Water and torque both meet this part: it takes a motor's drive to a flexible shaft's sliding square. It turns at up to 1400 rpm with 15.3 N·m, 28 in a jam, in water at 8 bar.

From its front face:
- A bronze socket, 16.04 × 25 long, goes in the front; its head is 19.8 across, 5 long, with flats 14.9 apart.
- The square, 13.4 over corners, slides in through the socket and must be stopped at 150.
- A fitting of 23 mm bore surrounds the first 43, and water enters between.
- Seal 20 × 35 × 7 at 73 to 80; rubber slinger at 85 to 87.
- Bearings 25 × 47 × 12 at 89 to 101 and 110 to 122, outer rings held with 0.2 play.
- Coupling hub, bore 25, at 129 to 159, with a key 8 × 7 × 22.

300 a year.

A seal lip running in dirty water needs a hard, stainless track, so I turn 420, harden it to 52 HRC in gas and grind the seats. The track is 19.97 and leaves a water gap of 1.5 inside the fitting.

Behind it come 25.01 seats on either side of a 30 mm collar, 9 long. Water pushes the spindle back with 0.8 × 314 = 250 N, and the collar hands this to the rear bearing.

The front is bored 16 for the socket, with a slot 15 wide and 5 deep that drives its flats. Beyond, a 14 mm bore lets the square slide and ends in a blind floor at 150. The floor is the stop; it turns with the square and keeps the water in.

In a jam the thin front wall sees about 30 MPa in shear. The keyway leaves 1.5 over the bore, the thinnest place, but the plain section there sees only 10 MPa.

The model, in build123d:

```python
"""Output spindle."""

from functools import cache
from build123d import *

Y = Vector(0, 1, 0)
Z = Vector(0, 0, 1)
UP = (Align.CENTER, Align.CENTER, Align.MIN)
B6005 = (25, 32, 47, 12)
DRIVE_BORE, DRIVE_BEARING_W = B6005[0], B6005[3]  # of the output spindle
MOTOR_SHAFT_D = 24
FRONT_BEARING_S, SPINDLE_COLLAR_D, SPINDLE_COLLAR_L = 92, 30, 9
SPINDLE_COLLAR_S = FRONT_BEARING_S + DRIVE_BEARING_W
REAR_BEARING_S = SPINDLE_COLLAR_S + SPINDLE_COLLAR_L
SEATS_END = REAR_BEARING_S + DRIVE_BEARING_W
SPINDLE_S, SPINDLE_TRACK, SPINDLE_SEAT, SPINDLE_STUB, SPINDLE_BORE = 3, 19.97, 25.01, 24.97, 14
JAW_HUB_L = 30
JAW_S = 132
SPINDLE_END = JAW_S + JAW_HUB_L
KEY_W, KEY_H, KEY_L, KEYWAY_DEPTH, KEY_S = 8, 7, 22, 4, JAW_S + JAW_HUB_L / 2  # DIN 6885
KEY_TOP, MOTOR_KEY_TOP = (d / 2 - KEYWAY_DEPTH + KEY_H for d in (DRIVE_BORE, MOTOR_SHAFT_D))
DRIVER_SEAT = 16
DRIVER_L = 25
DRIVER_HEAD_L = 5
NOSE_SLOT = 15
FLOAT_BACK, FLOAT_FORWARD, ENGAGED = 20, 105, 20  # from where it lies when stored, and the least length of flats in the socket
TIP_TAPER_L = 5
TIP_END = SPINDLE_S + ENGAGED + TIP_TAPER_L + FLOAT_BACK
SPINDLE_FLOOR_S = TIP_END + FLOAT_FORWARD


def outline(*corners):
    """A polygon; a corner (u, v, r) is rounded."""
    with BuildSketch() as sketch:
        Polygon(*[c[:2] for c in corners], align=None)
        for u, v, r in [c for c in corners if len(c) == 3]:
            fillet(sketch.vertices().sort_by_distance((u, v, 0))[0], r)
    face = sketch.sketch.face()
    return face if face.normal_at().Z > 0 else -face


def chamfered(profile):
    """The points (diameter, z) of a turned profile; a corner (diameter, z, c) is broken by c."""
    points = []
    for k, (d, z, *c) in enumerate(profile):
        here = Vector(d / 2, z)
        for other in (profile[k - 1], profile[(k + 1) % len(profile)]) if c else ():
            cut = here + (Vector(other[0] / 2, other[1]) - here).normalized() * c[0]
            points.append((2 * cut.X, cut.Y))
        if not c:
            points.append((d, z))
    return points


def half_section(outside, inside=None):
    """The sketch of a turned piece from its outer and inner profiles, both listed with z rising."""
    inside = inside or [(0, outside[0][1]), (0, outside[-1][1])]
    return Plane.XZ * outline(*[(d / 2, z) for d, z in chamfered([*outside, *inside[::-1]])])


DRIVER_END = SPINDLE_S + DRIVER_L
SPINDLE_STEP_S = FRONT_BEARING_S - 1
SPINDLE_OUTSIDE = [(SPINDLE_TRACK, SPINDLE_S, 0.8), (SPINDLE_TRACK, SPINDLE_STEP_S), (SPINDLE_SEAT, SPINDLE_STEP_S, 0.8), (SPINDLE_SEAT, SPINDLE_COLLAR_S),
                   (SPINDLE_COLLAR_D, SPINDLE_COLLAR_S, 0.3), (SPINDLE_COLLAR_D, REAR_BEARING_S, 0.3), (SPINDLE_SEAT, REAR_BEARING_S), (SPINDLE_SEAT, SEATS_END),
                   (SPINDLE_STUB, SEATS_END + 1), (SPINDLE_STUB, SPINDLE_END, 0.8)]
SPINDLE_INSIDE = [(DRIVER_SEAT, SPINDLE_S), (DRIVER_SEAT, DRIVER_END + 1), (SPINDLE_BORE, DRIVER_END + 1), (SPINDLE_BORE, SPINDLE_FLOOR_S), (0, SPINDLE_FLOOR_S), (0, SPINDLE_END)]


@cache
def make_output_spindle():
    """Stainless, hardened to 52 HRC and ground for the seal. It is hollow behind the socket, where the drive tip's square slides.
    The floor of that bore turns with the tip and is its forward thrust face.
    z runs to the rear, and the front face lies at z = 3, so every z here is 3 more than the distance from that face."""
    with BuildPart() as spindle:
        revolve(half_section(SPINDLE_OUTSIDE, SPINDLE_INSIDE), Axis.Z)
        with Locations((0, 0, SPINDLE_S)):
            Box(NOSE_SLOT, SPINDLE_COLLAR_D, DRIVER_HEAD_L, align=UP, mode=Mode.SUBTRACT)
        with BuildSketch(Plane((0, KEY_TOP - KEY_H, KEY_S), Z, Y)):
            SlotOverall(KEY_L, KEY_W)
        extrude(amount=KEY_H, mode=Mode.SUBTRACT)
    return spindle.part


result = make_output_spindle()
```
